Upper half of a robot vacuum's front bumper, painted-appliance look, 50,000 a year. Datum: robot's centre at floor level, front -y.

Outside: radius 175 at z 47, 172.9 at z 67, 168.4 at z 83.6, between two brush arms whose middle lines lie 44° off forward; stay 23 off those lines. From z 76 up, the deck's recesses for the arms reach 24.2 off them, out to radius 158.7. A skirt continues below z 47; it is welded on, with a tongue inside this wall up to z 49.6. It moves back 4 mm under a fixed panel, radius 158.5, underside z 83.5, top z 86. Deck stops then meet it at radius 152, z 76 to 83.5. Two guide pins, 3.2 shanks, enter at x ±74, z 61, and slide in fixed brackets with front faces at y -137; springs 8.8 across and 13 long sit between. It carries three ultrasonic transducers in rubber sleeves, 12.5 across and 7 long, at x 0 and ±90, z 58; a 197 x 10 sensor pane at z 74.5; and a 7 mm lens at y -158.5, which rises to z 86 in a notch of the panel. It hits walls at 0.3 m/s with 3.3 kg behind it.

Sockets, bosses and a show surface in one piece call for moulded PC-ABS, which takes knocks and paint. The wall is 2.5 mm. The ridge's inner side is at radius 163.5, 5 mm outside the panel, so 1 mm is left at full travel. The flange behind it, top at z 81.8, slides under the panel and ends at radius 152, where its edge meets the deck stops.

Pin bosses end 4.4 mm ahead of the brackets, so the flange stops the bumper before they touch. A cross of ribs round each boss seats the spring and braces the pin against glancing hits. The pin bores are 3.14 mm for a press fit.

Each transducer sits in a socket 12.2 mm across at its floor, which grips the sleeve. It works through a 4.3 mm throat that opens into an oval horn about 10 x 15. The ends turn in beside the arms to hide the edge.

The model, in CadQuery:

```python
"""Bumper."""

import math
import cadquery as cq

DRAFT, RIB_DRAFT = 1, 0.6
WALL = 2.5
THIN = 2
SIDES = (1, -1)  # right, left
SPLIT = 47  # the widest line, where the bumper stands on its skirt
BAND_CURVE = ((175, SPLIT), (172.9, 67), (168.4, 83.6))
RIDGE_R, RIDGE_TOP = 163.5, 84.5
TROUGH, BUMPER_TROUGH = 80.5, 81.8  # floor of the groove inside the ridge
DECK_TOP = TROUGH - THIN
DECK = DECK_TOP - WALL
FLANGE_R = 155  # the bumper's flange ends 3 inside this, under the panel
RETURN = 5.5  # the ends turn in by so much beside the arms
PANEL_TOP = 86
PANEL_LOW = PANEL_TOP - WALL
LENS_Y = -158.5
LENS_D = 7
LENS_COLLAR = 11
BUMPER_END = 23.5
BUMPER_TRAVEL = 4
FRONT_WINDOW = (74.5, 197, 10)  # height, wide, high
HORNS, HORN_Z, HORN = (-90, 0, 90), 58, (10, 15)
HORN_DEEP, THROAT_D = 5.5, 4.5
BUMPER_PINS = ((74, 61), (62, 29))
GUIDE_SHANK = (3.2, 6.5)
BRACKET_Y = -137
SONAR_L = 7
SLEEVE_D = 12.4
ARM_ANGLE = 44
RECESS_R = 24
BUMPER_SPRING = (0.55, 8.8, 9, 18, 13)


def tan(degrees):
    return math.tan(math.radians(degrees))


def rib(x0, x1, z0, z1, root, tip, draft=RIB_DRAFT):
    """A rib or pad that runs back from root to tip: true at its tip, thicker toward its root."""
    high = root - tip
    grow = 2 * high * tan(draft)
    return (
        cq.Workplane("ZX", origin=((x0 + x1) / 2, -root, (z0 + z1) / 2))
        .rect(z1 - z0 + grow, x1 - x0 + grow)
        .extrude(high, taper=draft)
    )


def post(x, z, d, root, tip, draft=RIB_DRAFT):
    """A round boss or core pin: d across at its tip, thicker toward its root."""
    high = abs(tip - root)
    place = cq.Vector(x, -root, z), cq.Vector(0, math.copysign(1, root - tip), 0)
    if draft:
        solid = cq.Solid.makeCone(d / 2 + high * tan(draft), d / 2, high, *place)
    else:
        solid = cq.Solid.makeCylinder(d / 2, high, *place)
    return cq.Workplane(obj=solid)


def pin(x, z, d, root, tip):
    return post(x, z, d, root, tip, 0)


def pilot(x, z, d, mouth, floor):
    """A cored hole: d across at its mouth, narrower toward its floor."""
    return post(x, z, d - 2 * abs(floor - mouth) * tan(RIB_DRAFT), mouth, floor)


def inset(curve, by):
    return tuple((r - by, z) for r, z in curve)


def arc_through(points):
    """The centre and radius of an arc through three points."""
    arc = cq.Edge.makeThreePointArc(*[cq.Vector(a, b, 0) for a, b in points])
    return arc.arcCenter(), arc.radius()


def radius_at(curve, z):
    """Where an arc of (radius, height) passes that height."""
    center, radius = arc_through(curve)
    return center.x + math.sqrt(radius**2 - (z - center.y) ** 2)


def band_ring(trough):
    """The bumper's ring: wall, ridge, trough and the flange that runs under the panel."""
    inner, under, (edge_r, edge_z) = inset(BAND_CURVE, WALL), trough - THIN, BAND_CURVE[-1]
    return (
        cq.Workplane("YZ")
        .moveTo(*BAND_CURVE[0])
        .threePointArc(BAND_CURVE[1], BAND_CURVE[2])
        .threePointArc((edge_r - 0.4, edge_z + 0.5), (edge_r - 1.1, RIDGE_TOP - 0.15))
        .lineTo(RIDGE_R + 0.4, RIDGE_TOP)
        .lineTo(RIDGE_R, RIDGE_TOP - 0.4)
        .lineTo(RIDGE_R, trough)
        .lineTo(FLANGE_R - 3, trough - 0.25)
        .lineTo(FLANGE_R - 3, under + 0.3)
        .lineTo(radius_at(inner, under), under)
        .threePointArc(inner[1], inner[0])
        .close()
        .revolve(360, (0, 0, 0), (0, 1, 0))
    )


def band_wall(outside, inside):
    """The layer between two depths under the bumper's skin."""
    outer, inner = inset(BAND_CURVE, outside), inset(BAND_CURVE, inside)
    return (
        cq.Workplane("YZ")
        .moveTo(*outer[0])
        .threePointArc(outer[1], outer[2])
        .lineTo(*inner[2])
        .threePointArc(inner[1], inner[0])
        .close()
        .revolve(360, (0, 0, 0), (0, 1, 0))
    )


def between_arms(margin):
    """The wedge in front that stays margin clear of both arms' middle lines."""
    apex, reach = -margin / math.sin(math.radians(ARM_ANGLE)), 200
    points = [(0, apex), (-reach * tan(ARM_ANGLE), apex - reach), (reach * tan(ARM_ANGLE), apex - reach)]
    return cq.Workplane("XY").polyline(points).close().extrude(100)


def front_seat():
    height, wide, high = FRONT_WINDOW
    outline = cq.Sketch().rect(high, wide).vertices(">X").fillet(5.5)
    return cq.Workplane("ZX", origin=(0, -176, height)).placeSketch(outline).extrude(176 - 132, taper=RIB_DRAFT)


def skin_y(x, z):
    """How far forward the skin stands at that place."""
    return math.sqrt(radius_at(BAND_CURVE, z) ** 2 - x * x)


def sonar_seat(x):
    """How far forward the floor of a transducer's socket lies."""
    return round(skin_y(x, HORN_Z) - HORN_DEEP - 1.2 - abs(x) / 90, 1)


def horn(x):
    """The oval horn in front of an ultrasonic transducer."""
    front = skin_y(x, HORN_Z)
    outward = cq.Vector(x, -front, 18).normalized()
    mouth = cq.Plane(cq.Vector(x, -front, HORN_Z) + outward * 0.5, cq.Vector(front, x, 0), outward)
    throat = cq.Plane((x, -sonar_seat(x) - 1.2, HORN_Z), (1, 0, 0), (0, -1, 0))
    ovals = [
        cq.Workplane(mouth).ellipse((HORN[0] + 0.5) / 2, (HORN[1] + 0.8) / 2).val(),
        cq.Workplane(throat).ellipse(THROAT_D / 2, (THROAT_D + 0.1) / 2).val(),
    ]
    return cq.Workplane(obj=cq.Solid.makeLoft(ovals, True))


PIN_SHOULDER = BUMPER_TRAVEL + 0.4 - BRACKET_Y  # how far forward the pins' bosses end, clear of the brackets


def pin_boss(x, z):
    """The boss that a pin is pressed into, and a cross of ribs that seats its spring and braces it against a glancing knock."""
    boss = post(x, z, 6.8, 178, PIN_SHOULDER, DRAFT)
    for a, b in ((8.5, 0.65), (0.65, 4.6)):
        boss = boss.union(rib(x - a, x + a, z - b, z + b, 178, BUMPER_SPRING[-1] - BRACKET_Y))
    return boss


def end_x(radius, margin):
    """Where a circle meets the line that runs margin ahead of the right arm's middle."""
    return radius * math.sin(math.radians(ARM_ANGLE) - math.asin(margin / radius))


bumper = band_ring(BUMPER_TROUGH).cut(front_seat())

# turns in beside the arms
inside = [
    (end_x(radius_at(BAND_CURVE, z), BUMPER_END) - RETURN * math.sin(math.radians(ARM_ANGLE)), z)
    for z in (SPLIT + 3, 66, BUMPER_TROUGH - 1)
]
center, radius = arc_through(inside)
hollow = cq.Solid.makeCone(
    radius, radius - 20 * tan(DRAFT), 20, cq.Vector(center.x, -130, center.y), cq.Vector(0, -1, 0)
)
wedge = (
    rib(90, 120, inside[0][1], inside[-1][1], 150, 130, DRAFT)
    .cut(cq.Workplane(obj=hollow))
    .intersect(band_wall(WALL - 0.25, 2 * RETURN))
)
bumper = bumper.union(wedge).union(wedge.mirror("YZ"))
bumper = bumper.intersect(between_arms(BUMPER_END))

# clears the arms' recesses
recesses = (
    cq.Workplane("XY", origin=(0, 0, DECK))
    .circle(RIDGE_R - 0.5)
    .extrude(RIDGE_TOP - DECK)
    .cut(between_arms(RECESS_R + BUMPER_TRAVEL - 0.2))
)
bumper = bumper.cut(recesses)

# sockets of the transducers, and bosses of the pins
pin_x, pin_z = BUMPER_PINS[0]
layer = band_wall(1, 60)
for x in HORNS:
    socket = post(x, HORN_Z, SLEEVE_D + 3, 178, sonar_seat(x) - SONAR_L, DRAFT)
    bumper = bumper.union(socket.intersect(layer))
for s in SIDES:
    bumper = bumper.union(pin_boss(s * pin_x, pin_z).intersect(layer))

# collar round the lens
bumper = bumper.union(
    rib(-LENS_COLLAR / 2, LENS_COLLAR / 2, BUMPER_TROUGH - 1, PANEL_LOW - 0.5, RIDGE_R + 1, FLANGE_R - 2.5, DRAFT)
)

for x in HORNS:
    floor = sonar_seat(x)
    bumper = (
        bumper.cut(horn(x))
        .cut(pin(x, HORN_Z, THROAT_D - 0.2, floor - 1, floor + 2))
        .cut(post(x, HORN_Z, SLEEVE_D - 0.2, floor - SONAR_L - 1, floor, 0.8))
    )

# the pins' seats, with a lead-in, cored on as far as the room inside the wall
room = band_wall(WALL, 60)
bore_d, bore_floor = GUIDE_SHANK[0] - 0.06, PIN_SHOULDER + GUIDE_SHANK[1] - 1.3
neck = PIN_SHOULDER + 0.3
for s in SIDES:
    bumper = (
        bumper.cut(post(s * pin_x, pin_z, bore_d, PIN_SHOULDER, neck, 30))
        .cut(pin(s * pin_x, pin_z, bore_d, neck, bore_floor))
        .cut(pilot(s * pin_x, pin_z, bore_d, bore_floor, 170).intersect(room))
    )

# notch for the lens: two circles, and the tangents between them
x0, x1, r0, r1 = LENS_Y, LENS_Y + 12, LENS_D / 2 + 0.05, LENS_D / 2 + 0.3
s = (r0 - r1) / (x1 - x0)
c = math.sqrt(1 - s * s)
notch = (
    cq.Workplane(cq.Plane((0, 0, DECK), (0, 1, 0), (0, 0, 1)))
    .moveTo(x0 + r0 * s, r0 * c)
    .threePointArc((x0 - r0, 0), (x0 + r0 * s, -r0 * c))
    .lineTo(x1 + r1 * s, -r1 * c)
    .threePointArc((x1 + r1, 0), (x1 + r1 * s, r1 * c))
    .close()
    .extrude(RIDGE_TOP - DECK)
)
bumper = bumper.cut(notch)

result = bumper
```
